This part closes the drive room of a small mop robot's round carrier from below, and holds the drive in line. Heights count from the floor, x runs along the wheel axle and y along the motor.

The 3 mm axle lies at 17.5 mm and pushes up with the robot's weight, about 6 N. It carries a 19 mm worm wheel between x = −2 and 8, and its wheels need wells beyond x = ±40.8 and within y = ±19. Motor and worm lie at 29.26 mm: a 24.2 mm can with flats 18.3 mm apart from y = 12.5 to 43.3, and a 6 × 2.5 mm end bearing behind y = −10.5 that takes about 16 N of thrust. Four upright 2 mm gear pins stand at (−10.1, 0), (−17.5, −20.3), (0.2, −32.7) and (15.7, −42.0), with gears resting at 27.3, 33.6, 33.6 and 22.9 mm. The carrier's inner radius is 54.2 mm. Two 2.6 mm screws at (±30, 11) hold the part from below against bosses of the upper housing, which end at 19.3 mm. Four more of its bosses, 5.2 mm across, pass through the part at (±30, 34), (31, −28) and (−24, −38) and take the bottom cover's screws. The plug in the motor's lead lies in a bay under the housing's ceiling at (21, 20), its underside at 37.1 mm, and must be kept from dropping out. Make 100,000 a year.

Worm, axle and gears must keep their distances, so one piece locates all of them. Injection moulding in ABS forms every seat in one tool, and ABS shrinks little and evenly.

The base is a 1.8 mm plate at axle height, 53.85 mm in radius. A half tunnel stiffens it over the axle. Its last 3 mm at each end are the upper halves of the journals, 3.2 mm in bore for the 3 mm axle. Between them the bore opens to 4 mm, so the axle rubs only at its ends. A slot clears the worm wheel, and two cut-outs clear the road wheels.

Two ribs cradle the motor by can and flats, so the can can't turn. A third holds its front boss. The worm's bearing sits in a half seat with a shoulder behind it for the thrust. Four bosses rise to the gears' heights and carry them; their blind holes shut the pins in, so none can drop out.

CAD program (build123d, mm):

```python
"""Motor cover."""

from math import acos, atan2, cos, degrees, dist, hypot, radians, sin, tan
from build123d import *

def polar(r, angle, centre=(0, 0)):
    return centre[0] + r * cos(radians(angle)), centre[1] + r * sin(radians(angle))


def bearing_to(a, b):
    return degrees(atan2(b[1] - a[1], b[0] - a[0]))


WALL, RIB, DRAFT = 1.8, 1.2, 0.75
SLOPE = tan(radians(DRAFT))
CLEAR_D = 2.9
BOSS_D = 5.2
WHEEL_D = 35
WHEEL_W = 8
TRACK = 92
AXLE_Y = 0
AXLE_Z = WHEEL_D / 2
JOURNAL_D = 3.2
JOURNAL_L = 3
TUNNEL_D = 7.2
HUB_L = 8
ARCH_X = (TRACK - WHEEL_W) / 2 - 1.2  # inner side of the wheel wells
ARCH_HALF = WHEEL_D / 2 + 1.5
CARRIER_R = 56
BASE_Z = 41
TRAY_TOP = AXLE_Z + WALL
BOTTOM_SCREWS = [(30, 34), (-30, 34), (31, -28), (-24, -38)]
TRAY_SCREWS = [(30, 11), (-30, 11)]
WORM_M = 0.5
WORM_PITCH_D = 5
AXLE_TEETH, FLAT_TEETH, WORM_FACE = 36, 30, 4
SPUR_M, SPUR_TEETH, UPPER_TEETH, PINION_TEETH, RING_TEETH = 0.8, 27, 18, 32, 144
WORM_PLAY = 0.06  # added to the worm's centre distances
AXLE_RISE = 0.2  # more room over the axle, which the robot's weight presses up in its journals, toward the worm
WORM_Z = AXLE_Z + (WORM_M * AXLE_TEETH + WORM_PITCH_D) / 2 + WORM_PLAY + AXLE_RISE
SPUR_Z = 33.6
RING_Z = 22.6
PINION_Z = RING_Z + 0.3
PIN_D = 2
PIN_FEET = (21.8, 21.8, 21.8, 20.6)
PIN_1 = (-(WORM_M * FLAT_TEETH + WORM_PITCH_D) / 2 - WORM_PLAY, AXLE_Y)
PIN_2 = polar(SPUR_M * SPUR_TEETH, -110, PIN_1)
PIN_3 = polar(SPUR_M * SPUR_TEETH, -35, PIN_2)
PINION_ORBIT, LAST_CENTRES = SPUR_M * (RING_TEETH - PINION_TEETH) / 2, SPUR_M * (SPUR_TEETH + UPPER_TEETH) / 2
PINION_ANGLE = bearing_to((0, 0), PIN_3) + degrees(
    acos((PINION_ORBIT**2 + hypot(*PIN_3) ** 2 - LAST_CENTRES**2) / (2 * PINION_ORBIT * hypot(*PIN_3))))
PIN_4 = polar(PINION_ORBIT, PINION_ANGLE)
PINS, GEAR_SEATS = [PIN_1, PIN_2, PIN_3, PIN_4], [WORM_Z - WORM_FACE / 2, SPUR_Z, SPUR_Z, PINION_Z]
MOTOR_D = 24.2
MOTOR_FLATS = 18.3
MOTOR_L = 30.8
MOTOR_BOSS = (8, 2)
MOTOR_Y = 12.5  # its front face
CRADLE_YS = (MOTOR_Y + 6, MOTOR_Y + 21)
WORM_Y, WORM_BEARING_D, WORM_BEARING_W = -10.5, 6, 2.5  # the worm's neck bears on an MR62 bearing at WORM_Y
INLINE = (21, 20)
INLINE_H = 3.9
ABOVE = (Align.CENTER, Align.CENTER, Align.MIN)


def anticlockwise(points):
    area = sum(a[0] * b[1] - b[0] * a[1] for a, b in zip(points, [*points[1:], points[0]]))
    return list(points) if area > 0 else list(points)[::-1]


def outline(points, plane=Plane.XY):
    """A closed sketch through the points; a third number rounds that corner."""
    with BuildSketch(plane) as sketch:
        Polygon(*[p[:2] for p in anticlockwise(points)], align=None)
        for x, y, radius in (p for p in points if len(p) == 3):
            fillet(sketch.vertices().sort_by_distance((x, y, 0))[0], radius)
    return sketch.sketch


def posts(spots, root, tip, d, mode=Mode.ADD, draft=DRAFT):
    """Round bosses or cored holes, d across at the tip and wider at the root by the draft."""
    wide, high = d + 2 * abs(tip - root) * tan(radians(draft)), abs(tip - root)
    lower, upper = (wide, d) if tip > root else (d, wide)
    with Locations([(x, y, min(root, tip)) for x, y in spots]):
        return Cone(lower / 2, upper / 2, high, align=ABOVE, mode=mode)


def rounds(spots, z0, z1, d, mode=Mode.ADD):
    """Plain pins, or with Mode.SUBTRACT pin holes."""
    with Locations([(x, y, min(z0, z1)) for x, y in spots]):
        return Cylinder(d / 2, abs(z1 - z0), align=ABOVE, mode=mode)


def drafted(plan, root, tip, mode=Mode.ADD, draft=DRAFT):
    """Extrudes a sketch, or an outline of points, from its root to its tip, narrowing by the draft."""
    with BuildPart() as upright:
        extrude(plan if isinstance(plan, Sketch) else outline(plan), abs(tip - root), taper=draft)
    solid = upright.part if tip > root else upright.part.mirror(Plane.XY)
    return add(solid.moved(Pos(0, 0, root)), mode=mode)


def oblong(x0, x1, y0, y1, *radius):
    return [(x0, y0, *radius), (x1, y0, *radius), (x1, y1, *radius), (x0, y1, *radius)]


def rib(a, b, root, tip, thick=RIB):
    """A drafted rib from a to b, thick at its free edge."""
    half, across = thick / 2 + abs(tip - root) * SLOPE, bearing_to(a, b) + 90
    return drafted([polar(s * half, across, p) for p, s in ((a, -1), (b, -1), (b, 1), (a, 1))], root, tip)


def rod(a, b, d, mode=Mode.ADD):
    """A cylinder from point a to point b."""
    with Locations(Plane(a, z_dir=Vector(b) - Vector(a))):
        return Cylinder(d / 2, dist(a, b), align=ABOVE, mode=mode)


def motor_outline(plane, d, flats):
    with BuildSketch(plane) as can:
        Circle(d / 2)
        Rectangle(d + 1, flats, mode=Mode.INTERSECT)
    return can.sketch


def cradle(root, tip):
    """Two ribs that hold the motor by its can and its flats."""
    with BuildPart() as ribs:
        for y in CRADLE_YS:
            rib((-MOTOR_D / 2 - 2.4, y), (MOTOR_D / 2 + 2.4, y), root, tip)
        extrude(motor_outline(Plane((0, 0, WORM_Z), (1, 0, 0), (0, -1, 0)), MOTOR_D + 0.1, MOTOR_FLATS), CARRIER_R, both=True,
                mode=Mode.SUBTRACT)
    return ribs.part


def worm_rest(root, tip):
    """Half of the seat of the worm's end bearing, with a shoulder that takes the worm's thrust."""
    back = WORM_Y - WORM_BEARING_W
    with BuildPart() as rest:
        rib((-4.4, back + 0.4), (4.4, back + 0.4), root, tip, 3)
        rod((0, WORM_Y, WORM_Z), (0, back, WORM_Z), WORM_BEARING_D + 0.04, Mode.SUBTRACT)
        rod((0, back, WORM_Z), (0, back - 3, WORM_Z), WORM_BEARING_D - 1.6, Mode.SUBTRACT)
    return rest.part


with BuildPart() as tray:
    rounds([(0, 0)], AXLE_Z, TRAY_TOP, 2 * (CARRIER_R - WALL - 0.35))
    with BuildPart():  # tunnel over the axle
        rod((-ARCH_X, AXLE_Y, AXLE_Z), (ARCH_X, AXLE_Y, AXLE_Z), TUNNEL_D)
        split(bisect_by=Plane.XY.offset(AXLE_Z))
    for pin, top, foot in zip(PINS, GEAR_SEATS, PIN_FEET):  # each boss carries a gear; its blind hole shuts the pin in
        posts([pin], TRAY_TOP, top, BOSS_D - 0.4)
        posts([pin], top, foot - 0.3, PIN_D + 0.1, Mode.SUBTRACT, 0.55)
    inner = ARCH_X - JOURNAL_L
    rod((-inner, AXLE_Y, AXLE_Z), (inner, AXLE_Y, AXLE_Z), JOURNAL_D + 0.8, Mode.SUBTRACT)
    rod((-ARCH_X, AXLE_Y, AXLE_Z), (ARCH_X, AXLE_Y, AXLE_Z), JOURNAL_D, Mode.SUBTRACT)
    reach = WORM_M * AXLE_TEETH / 2 + 1.2
    drafted(oblong(-WORM_FACE / 2 - 0.7, HUB_L + 0.7, AXLE_Y - reach, AXLE_Y + reach), AXLE_Z + 4.5, AXLE_Z - 0.5, Mode.SUBTRACT)
    for side in (1, -1):
        drafted(oblong(side * (ARCH_X - 0.1), side * 2 * CARRIER_R, AXLE_Y - ARCH_HALF, AXLE_Y + ARCH_HALF),
                AXLE_Z + 4.5, AXLE_Z - 0.5, Mode.SUBTRACT)
    add(cradle(TRAY_TOP, WORM_Z))
    add(worm_rest(TRAY_TOP, WORM_Z))
    rib((INLINE[0], INLINE[1] - 5), (INLINE[0], INLINE[1] + 5), TRAY_TOP, BASE_Z - INLINE_H - 0.1)  # keeps the plug in its bay
    rib((-9, MOTOR_Y - 0.8), (9, MOTOR_Y - 0.8), TRAY_TOP, WORM_Z)
    rod((0, MOTOR_Y - 2, WORM_Z), (0, MOTOR_Y, WORM_Z), MOTOR_BOSS[0] + 0.1, Mode.SUBTRACT)
    rib((-5.5, MOTOR_Y + MOTOR_L + 0.75), (5.5, MOTOR_Y + MOTOR_L + 0.75), TRAY_TOP, WORM_Z - 5)
    rounds(BOTTOM_SCREWS, AXLE_Z, TRAY_TOP, BOSS_D + 0.2, Mode.SUBTRACT)
    rounds(TRAY_SCREWS, AXLE_Z, TRAY_TOP, CLEAR_D, Mode.SUBTRACT)

result = tray.part
```
